- Swinging hub of a right hip joint; ties a leg strut to a shaft and a spring tube.
- Datum: hip axis, X forward, Z outward; strut along 270°, tube along 123°.
- Strut: 26 × 2.5 mm, z 5.5 to 8, with a 4.5 mm clamp plate behind it; M4 screws 60.5 and 77.5 mm from the axis.
- Shaft flange: 28.8 mm across, outer face z 10; two M3 screws 10.6 mm either side of the axis, square to the tube.
- Metal track on the flange, z 10 to 16, 14 mm behind to 42 mm ahead along the tube; 11 mm wide, then 25. Keys the housing.
- Inside: cam up to z 7, its ears reaching 23.5 mm from the axis, its nose 29.7 mm but only from 298° over 0° to 137° as the hub swings; roller at z 2 to 8, reaching 47.5 mm along the tube; 16 mm side roller in the track's fork, z 10 to 15, reaching 46 mm.
- Bracket: face z −1; stop rib at radius 44, up to z 7, from 83° to 173°; dust lip inside the drum's rim, 95 mm across, up to z 1.6. Stop after 65° clockwise, 105° anticlockwise.
- 22 N m at stops; 12 N sideways, 438 mm down.
- Outside: 79 mm cover disc, seat z 12.5; the tube's saddle, 32 mm wide, rests on the hub at z 14.
- Dusty; 3,000 yearly.

Drum, strut clamp and stop are one glass-filled polyamide moulding, so the 22 N m crosses no joint between them.

The drum is 100 mm across with a 2 mm wall, just outside the roller's reach. Its rim stands 2 mm off the bracket, as room for the tilt that sideways pull causes. The stop rib spans 100° at radius 44, behind the clamp, so force passes from strut to stop by a short way.

The clamp is 40 mm wide and grips the strut between two cheeks, grooved from behind to keep the walls even. It runs into the drum with 5 mm blends at the sides, and the drum's wall is 4 mm thick between the cheeks.

The web is 2.5 mm thick, and 4 mm under the tube. A hoop round the flange and three spokes, 2.4 mm thick, stiffen the loaded side; two windows save weight on the other. The track's drafted slot takes the torque, so the two M3 screws, in heat-set inserts, only hold.

The part in CadQuery (millimetres):

```python
"""Right housing."""

from math import asin, atan2, cos, degrees, hypot, radians, sin, tan
import cadquery as cq

DRAFT, FIT_DRAFT = 1, 0.6
SLIP_PLAY = 0.1
M3 = 3
M4_CLEAR = 4.5
CROSS_HEAD = 8.4
M3_INSERT = (M3, 4, 4.6, 5.5, 0.6, 4)
ROLLER_REST = 24.5
LIFT = 13
CAM_Z, CAM_T = 3, 4
CAM_TOP = CAM_Z + CAM_T
FLANGE_D = 28.8
FLANGE_SCREW_R = 10.6
SIDE_D = 16
SLIDE_OVER = 0.5
TRACK_W = 25
TRACK_TAIL_W = 11
TRACK_LOW, TRACK_HIGH = -14, 42
TRACK_FLARE_FROM, TRACK_FLARE_TO, TRACK_FLARE_R, TRACK_TIP_R = 5.5, 21, 6, 1.5
STOP_R, STOP_T, STOP_LOW = 44, 2.5, 2
HOUSING_STOP_FROM, HOUSING_STOP_SPAN, STOP_BACKING = 235, 100, 12  # round the hub, with the tube at 90
HUB_D, HUB_LOW, HUB_TOP, HUB_WALL, DRUM_WALL, HUB_EDGE_R = 100, 1, 14, 2.5, 2, 1.5
FACE_D = 79
FACE_WALL = 1.5
FACE_PLAY = 0.2
WEB_TOP = HUB_TOP - FACE_WALL
WEB_LOW = WEB_TOP - HUB_WALL
WEB_WINDOW_FROM, WEB_WINDOW_TO, WEB_WINDOW_CORNER, WEB_WINDOWS = 20, 37, 3, ((350, 58), (132, 86))  # start and span, with the tube at 90
WEB_PAD_W, WEB_PAD_LOW, WEB_PAD_HIGH, WEB_PAD_CORNER = 28, -31, 8, 5  # the web stands up through the cover disc to the tube's saddle
RIB_T, RIB_PITCH, RIB_ROOM, RIB_SLOPE_FROM, RIB_SLOPE_TO = 2.4, 21, 0.7, 24.5, 31  # a hoop round the flange, and three spokes
TIE_W, TIE_LOW = 5, 3.2  # gussets from the stop rib to the drum's wall, behind the clamp's cheeks
ROLLER_ROOM = 0.4
SLANT = 33
STRUT_W = 26
STRUT_PLAY = 0.15
STRUT_T = 2.5
CHANNEL_CORNER = 0.8
STRUT_SCREW_PITCH, STRUT_SCREW_EDGE = 17, 7.5
GRIP = STRUT_SCREW_PITCH + 2 * STRUT_SCREW_EDGE
CLAMP_W, CLAMP_END, CLAMP_TOP, CLAMP_EDGE_R = 40, 85, 11, 1
CLAMP_GROOVE_W, CLAMP_GROOVE_L, CLAMP_CHEEK_X = 2.2, 30, (CLAMP_W + STRUT_W) / 4 + STRUT_PLAY
CLAMP_ROOT_R, CLAMP_STEP_R = 5, 1.5  # blends into the drum, at the sides and on top; the root bears 35 MPa against a stop
CLAMP_ROOT_WALL, CLAMP_CORE_D, CLAMP_CORE_AT = 4, 2.4, 48  # the drum's wall between the cheeks, and a core pin in each cheek's root
CLAMP_PLATE_T = 4.5
STRUT_Z = HUB_LOW + CLAMP_PLATE_T
STRUT_FROM = CLAMP_END - GRIP
STRUT_SCREWS = [STRUT_FROM + STRUT_SCREW_EDGE + k * STRUT_SCREW_PITCH for k in (0, 1)]


def polar(r, angle):
    return r * cos(radians(angle)), r * sin(radians(angle))


def chain(circles):
    """The arcs (x, y, r, heading, turn) of a closed line that runs round circles (x, y, r) in turn, to the left where
    r is positive."""
    def heading(a, b):
        return degrees(atan2(b[1] - a[1], b[0] - a[0]) - asin((b[2] - a[2]) / hypot(b[0] - a[0], b[1] - a[1])))

    between = [heading(a, b) for a, b in zip(circles, circles[1:])]
    closing = heading(circles[-1], circles[0])
    return [(x, y, r, a, (b - a) % 360 if r > 0 else -((a - b) % 360))
            for (x, y, r), a, b in zip(circles, [closing, *between], [*between, closing])]


def arc_points(arc):
    """Start, middle and end of an arc of a chain."""
    x, y, r, heading, turn = arc
    offsets = [polar(r, heading + turn * k / 2 - 90) for k in range(3)]
    return [(x + dx, y + dy) for dx, dy in offsets]


def rounded_outline(z, circles):
    arcs = [arc_points(arc) for arc in chain(circles)]
    outline = cq.Workplane("XY", origin=(0, 0, z)).moveTo(*arcs[-1][2])
    for start, middle, end in arcs:
        outline = outline.lineTo(*start).threePointArc(middle, end)
    return outline.close()


def along_tube(z):
    """The workplane at the height z with the tube along its Y."""
    return cq.Workplane("XY").transformed(rotate=(0, 0, -SLANT), offset=(0, 0, z))


def sector(z, inner, outer, start, span):
    """A piece of ring from the angle start to span degrees further round, under a half turn."""
    middle, end = start + span / 2, start + span
    return (
        along_tube(z)
        .moveTo(*polar(inner, start))
        .lineTo(*polar(outer, start))
        .threePointArc(polar(outer, middle), polar(outer, end))
        .lineTo(*polar(inner, end))
        .threePointArc(polar(inner, middle), polar(inner, start))
        .close()
    )


def drafted(height, draft=DRAFT):
    return height * tan(radians(draft))


HUB_SCREWS = [(k * FLANGE_SCREW_R, 0) for k in (1, -1)]


def track_circles(grow=0):
    """The circles that the track's outline runs round, grown outward; its slot is left shut."""
    tail, side = TRACK_TAIL_W / 2, TRACK_W / 2
    half = [(tail + TRACK_FLARE_R, TRACK_FLARE_FROM, -TRACK_FLARE_R), (side - TRACK_FLARE_R, TRACK_FLARE_TO, TRACK_FLARE_R),
            (side - TRACK_TIP_R, TRACK_HIGH - TRACK_TIP_R, TRACK_TIP_R)]
    circles = [(0, TRACK_LOW + tail, tail), *half, *[(-x, y, r) for x, y, r in reversed(half)]]
    return [(x, y, r + grow) for x, y, r in circles]


def strut_channel(length, hub_r):
    """The room for the strut and its clamp plate, from the fitting's open end at -Y up to its round wall."""
    depth = STRUT_Z + STRUT_T - HUB_LOW
    plan = (
        cq.Sketch()
        .push([(0, -(length + 1) / 2)])
        .rect(STRUT_W + 2 * (STRUT_PLAY + drafted(depth)), length + 1)
        .reset()
        .circle(hub_r, mode="s")
        .vertices(">Y")
        .fillet(CHANNEL_CORNER)
    )
    return cq.Workplane("XY", origin=(0, 0, HUB_LOW)).placeSketch(plan).extrude(depth, taper=DRAFT)


def web_pad():
    """The thick middle of the web."""
    return (
        along_tube(WEB_TOP)
        .center(0, (WEB_PAD_LOW + WEB_PAD_HIGH) / 2)
        .rect(WEB_PAD_W, WEB_PAD_HIGH - WEB_PAD_LOW)
        .extrude(HUB_TOP - WEB_TOP)
        .edges("|Z")
        .fillet(WEB_PAD_CORNER)
    )


RIB_LOW, RING_LOW = CAM_TOP + RIB_ROOM, HUB_TOP - DRUM_WALL


def track_pocket():
    """The drafted window in the web whose flanks take the track's torque, with the room for the side roller."""
    outlines = [rounded_outline(z, track_circles(SLIP_PLAY + drafted(z - WEB_LOW, FIT_DRAFT))).val() for z in (RIB_LOW, HUB_TOP)]
    height, roller_r = HUB_TOP - RIB_LOW, SIDE_D / 2 + ROLLER_ROOM
    roller = cq.Solid.makeCone(roller_r, roller_r + drafted(height, FIT_DRAFT), height,
                               cq.Vector(0, ROLLER_REST + LIFT + SLIDE_OVER, RIB_LOW))
    return (
        cq.Workplane(obj=cq.Solid.makeLoft(outlines, True))
        .union(cq.Workplane(obj=roller))
        .rotate((0, 0, 0), (0, 0, 1), -SLANT)
    )


def strut_clamp():
    """The housing's clamp, blended into the drum, its cheeks grooved from behind."""
    r = HUB_D / 2
    step = r - drafted(CLAMP_TOP - HUB_LOW)
    plan = (
        cq.Sketch()
        .push([(0, -CLAMP_END / 2)])
        .rect(CLAMP_W, CLAMP_END)
        .reset()
        .circle(r - SLIP_PLAY)
        .clean()
        .vertices(cq.selectors.BoxSelector((-r, -r, -1), (r, -r / 2, 1)))
        .fillet(CLAMP_ROOT_R)
    )
    clamp = (
        cq.Workplane("XY", origin=(0, 0, HUB_LOW))
        .placeSketch(plan)
        .extrude(CLAMP_TOP - HUB_LOW, taper=DRAFT)
        .faces(">Z")
        .edges()
        .fillet(CLAMP_EDGE_R)
    )
    blend = (
        cq.Workplane("XZ")
        .moveTo(0, CLAMP_TOP)
        .lineTo(0, CLAMP_TOP + CLAMP_STEP_R)
        .lineTo(step - SLIP_PLAY, CLAMP_TOP + CLAMP_STEP_R)
        .radiusArc((step + CLAMP_STEP_R, CLAMP_TOP), -CLAMP_STEP_R - 2 * SLIP_PLAY)
        .close()
        .revolve(360, (0, 0, 0), (0, 1, 0))
    )
    top = clamp.faces(">Z").extrude(CLAMP_STEP_R, combine=False)
    grooves = (
        cq.Workplane("XY", origin=(0, 0, HUB_LOW))
        .pushPoints([(k * CLAMP_CHEEK_X, HUB_WALL - CLAMP_END + CLAMP_GROOVE_L / 2) for k in (1, -1)])
        .slot2D(CLAMP_GROOVE_L, CLAMP_GROOVE_W, 90)
        .extrude(CLAMP_TOP - HUB_LOW - HUB_WALL, taper=DRAFT)
    )
    return (
        clamp.union(top.intersect(blend))
        .cut(cq.Workplane("XY").circle(r - DRUM_WALL / 2).extrude(HUB_TOP))
        .cut(strut_channel(CLAMP_END, r - DRUM_WALL + CLAMP_ROOT_WALL))
        .cut(grooves)
        .copyWorkplane(cq.Workplane("XY", origin=(0, 0, CLAMP_TOP)))
        .pushPoints([(0, -y) for y in STRUT_SCREWS])
        .cskHole(M4_CLEAR, CROSS_HEAD, 90)
    )


def housing_ribs():  # they lead the clamp's cheeks through the drum's wall and the stop rib to the flange, clear of the cam's ears
    hoop, wall = FLANGE_D / 2 + RIB_ROOM, (HUB_D - DRUM_WALL) / 2
    first_spoke = 270 - RIB_PITCH
    stop_end = HOUSING_STOP_FROM - SLANT + degrees(RIB_T / STOP_R)
    ribs = cq.Workplane("XY")
    for angle, pitch, count, start, width in ((first_spoke, RIB_PITCH, 3, hoop + RIB_T / 2, RIB_T),
                                              (first_spoke, 2 * RIB_PITCH, 2, STOP_R, TIE_W),
                                              (stop_end, 0, 1, STOP_R, RIB_T)):
        ribs = ribs.union(
            cq.Workplane("XY", origin=(0, 0, RING_LOW))
            .polarArray((start + wall) / 2, angle, pitch, count, fill=False)
            .rect(wall - start, width)
            .extrude(TIE_LOW - RING_LOW, taper=FIT_DRAFT)
        )
    slope = cq.Solid.makeCone(RIB_SLOPE_TO, RIB_SLOPE_FROM, RIB_LOW - TIE_LOW, cq.Vector(0, 0, TIE_LOW))
    ribs = ribs.cut(cq.Workplane(obj=slope)).union(
        cq.Workplane("XY", origin=(0, 0, RIB_LOW)).circle(hoop + RIB_T).circle(hoop).extrude(RING_LOW - RIB_LOW)
    )
    # the stop rib, on a thick stretch of the top ring that also joins the clamp's back to the web
    stop_rib = sector(RING_LOW, STOP_R - STOP_T / 2, STOP_R + STOP_T / 2, HOUSING_STOP_FROM, HOUSING_STOP_SPAN)
    backing = sector(WEB_LOW, FACE_D / 2, wall, HOUSING_STOP_FROM - STOP_BACKING, HOUSING_STOP_SPAN + STOP_BACKING)
    return (
        ribs.union(stop_rib.extrude(STOP_LOW - RING_LOW, taper=DRAFT))
        .union(backing.extrude(RING_LOW - WEB_LOW))
    )


def make_left_housing():
    r, inner, seat = HUB_D / 2, HUB_D / 2 - DRUM_WALL, FACE_D / 2 + FACE_PLAY
    # drum, with the recess for the cover disc
    housing = (
        cq.Workplane("XZ")
        .polyline([(inner, HUB_LOW), (r, HUB_LOW), (r - drafted(HUB_TOP - HUB_LOW), HUB_TOP), (seat, HUB_TOP), (seat, WEB_TOP), (0, WEB_TOP), (0, WEB_LOW),
                   (seat + 1, WEB_LOW), (seat + HUB_WALL, RING_LOW), (inner - drafted(RING_LOW), RING_LOW)])
        .close()
        .revolve(360, (0, 0, 0), (0, 1, 0))
        .faces(">Z")
        .edges(cq.selectors.RadiusNthSelector(-1))
        .fillet(HUB_EDGE_R)
    )
    cores = (
        cq.Workplane("XY", origin=(0, 0, HUB_LOW))
        .pushPoints([(k * CLAMP_CHEEK_X, -CLAMP_CORE_AT) for k in (1, -1)])
        .circle(CLAMP_CORE_D / 2)
        .extrude(CLAMP_TOP - HUB_LOW - HUB_WALL, taper=DRAFT)
    )
    housing = housing.union(strut_clamp()).union(housing_ribs()).cut(cores)
    # the web: its thick middle with the inserts' holes, the track's window, and two that save weight on the unloaded side
    _, hole, _, flange, flange_t, _ = M3_INSERT
    housing = (
        housing.union(web_pad())
        .copyWorkplane(along_tube(HUB_TOP))
        .pushPoints(HUB_SCREWS)
        .cboreHole(hole, flange + SLIP_PLAY, flange_t, HUB_TOP - WEB_LOW)
        .cut(track_pocket())
    )
    for start, span in WEB_WINDOWS:
        window = sector(WEB_LOW, WEB_WINDOW_FROM, WEB_WINDOW_TO, start, span).extrude(HUB_WALL)
        housing = housing.cut(window.edges("|Z").fillet(WEB_WINDOW_CORNER))
    return housing


left = make_left_housing()
result = left.mirror("YZ")
```
